- Job: the roof of a boiler's sealed combustion chamber. It carries the flue's air spigot and a service opening.
- Datum: its upper face, the wall, and the boiler's centre line.
- Chamber: 302 mm wide outside, front face 305 mm from the wall.
- Back panel: front face 94.8 mm from the wall; its side returns reach forward to 115 mm.
- Spigot: 100 mm tube, on the centre line, 162.5 mm from the wall.
- Service opening: 100 mm bore, 89 mm right of centre, 234 mm from the wall, under a 124 mm seat.
- Side panels and a front rail lie inside its edges on foam. They are held by 3.9 mm screws 11 mm below the datum: at the sides 221 mm from the wall, at the front 80 mm either side of centre.
- Load: flue elbow, about 1 kg; slight suction.
- Environment: air to 85 °C.
- Quantity: 20,000 a year.

The roof must be airtight at its edges more than it must be strong, so the shape follows the seals. I stamp it from 0.8 mm galvanised sheet, which needs no paint and spot welds to the back panel.

All four edges turn down 18 mm. That gives the foam a flat face and puts the screw holes, 11 mm down, well clear of the bend. At the front corners the side flanges carry tabs that wrap 18 mm round on to the front, so the seal has something to press on right into the corners. Metal alone doesn't close them: a 1 mm slit stays between each tab and the front flange, and a relief of about 1 mm above each tab. The side flanges stop 115.5 mm from the wall, just short of the back panel's returns. Behind them a 0.8 mm gap stays between the roof's edge and each return. Seam sealant closes all these gaps and the spot-welded lap; without it the chamber is not airtight.

The spigot's hole is 100.2 mm, a sliding fit for welding. The two large holes stand 114 mm apart, which leaves a 14 mm web between them. The welded spigot and seat stiffen the sheet there, where the elbow's weight comes in.

The seat runs on to the right-hand bend: it reaches 89 + 62 = 151 mm from centre, and the roof is flat only to 149.4 mm. Over about 28 mm of its rim the sheet falls away, by 0.2 mm under the rim's inside and 1.6 mm under its outside at the worst point. The opening's place, the seat's size and the chamber's width are all given, so the rim can't move on to the flat. Instead, a bead of seam sealant fills this wedge from outside after welding.

For the rim, the gaps and the lap I choose neutral-cure silicone: it doesn't attack the zinc, and it stands well over 85 °C. It is wiped flush inside the flanges, where the foam lies, and cures before the panels go on. The model shows the bare sheet and names the sealant in a comment.

The model, in CadQuery:

```python
"""Chamber top."""

import cadquery as cq

T = 0.8
CLEAR = 4.3
LAP = 18  # flanges that take screws
BOX_X, BOX_BACK, BOX_FRONT, FLOOR_Z, TOP_Z = 151, -94, -305, 250, 705
BOX_RETURN, BOX_TAB = 21, 133
BOX_MID, PANEL_H = (FLOOR_Z + TOP_Z) / 2, TOP_Z - FLOOR_Z - 4
SCREW_UP = PANEL_H / 2 - 9  # the panels' screws, from mid height
SIDE_TOP_Y = -221
FRONT_X = 80
COVER_AT = (89, -234)
SEAT_BORE = 100
FLUE_Y = -162.5
FLUE_D = 100


def block(low, high):
    """Box from its low corner to its high corner."""
    size = [b - a for a, b in zip(low, high)]
    return cq.Workplane("XY", origin=low).box(*size, centered=False)


def folded(outer, inner, bends):
    """Sheet between an outer and an inner block, bent at the selected edges."""
    return block(*outer).edges(bends).fillet(2 * T).cut(block(*inner).edges(bends).fillet(T))


bend, rear, screw = 2 * T, BOX_BACK - T, BOX_MID + SCREW_UP - TOP_Z
side_x, front_x = BOX_X - bend, BOX_TAB - 1
side_front, side_back = BOX_FRONT + bend, BOX_BACK - BOX_RETURN - 0.5

# top with its back flange
top = folded(
    ((-side_x, side_front, -LAP), (side_x, rear, 0)),
    ((-side_x, side_front, -LAP), (side_x, rear - T, -T)),
    ">Y and >Z",
)
# front flange
top = top.union(folded(
    ((-front_x, BOX_FRONT, -LAP), (front_x, BOX_FRONT + 5, 0)),
    ((-front_x, BOX_FRONT + T, -LAP), (front_x, BOX_FRONT + 5, -T)),
    "<Y and >Z",
))
# side flanges
top = top.union(folded(
    ((-BOX_X, side_front, -LAP), (BOX_X, side_back, 0)),
    ((-BOX_X + T, side_front, -LAP), (BOX_X - T, side_back, -T)),
    "|Y and >Z",
))
# corner tabs
top = top.union(folded(
    ((BOX_TAB, BOX_FRONT, -LAP), (BOX_X, BOX_FRONT + 5, -bend)),
    ((BOX_TAB, BOX_FRONT + T, -LAP), (BOX_X - T, BOX_FRONT + 5, -bend)),
    ">X and <Y",
))
top = top.union(folded(
    ((-BOX_X, BOX_FRONT, -LAP), (-BOX_TAB, BOX_FRONT + 5, -bend)),
    ((-BOX_X + T, BOX_FRONT + T, -LAP), (-BOX_TAB, BOX_FRONT + 5, -bend)),
    "<X and <Y",
))

# flue and seat
top = top.cut(cq.Workplane("XY").moveTo(0, FLUE_Y).circle((FLUE_D + 0.2) / 2).extrude(-T))
top = top.cut(cq.Workplane("XY").moveTo(*COVER_AT).circle(SEAT_BORE / 2).extrude(-T))

# screw holes in the sides and the front
top = top.cut(
    cq.Workplane("YZ", origin=(-BOX_X, 0, 0))
    .moveTo(SIDE_TOP_Y, screw)
    .circle(CLEAR / 2)
    .extrude(2 * BOX_X)
)
top = top.cut(
    cq.Workplane("XZ", origin=(0, BOX_FRONT, 0))
    .pushPoints([(-FRONT_X, screw), (FRONT_X, screw)])
    .circle(CLEAR / 2)
    .extrude(-T)
)

# After welding, neutral-cure silicone closes the corner slits and reliefs, the gaps and
# lap at the back panel, and the seat's rim where it overhangs the right-hand bend.
result = top
```
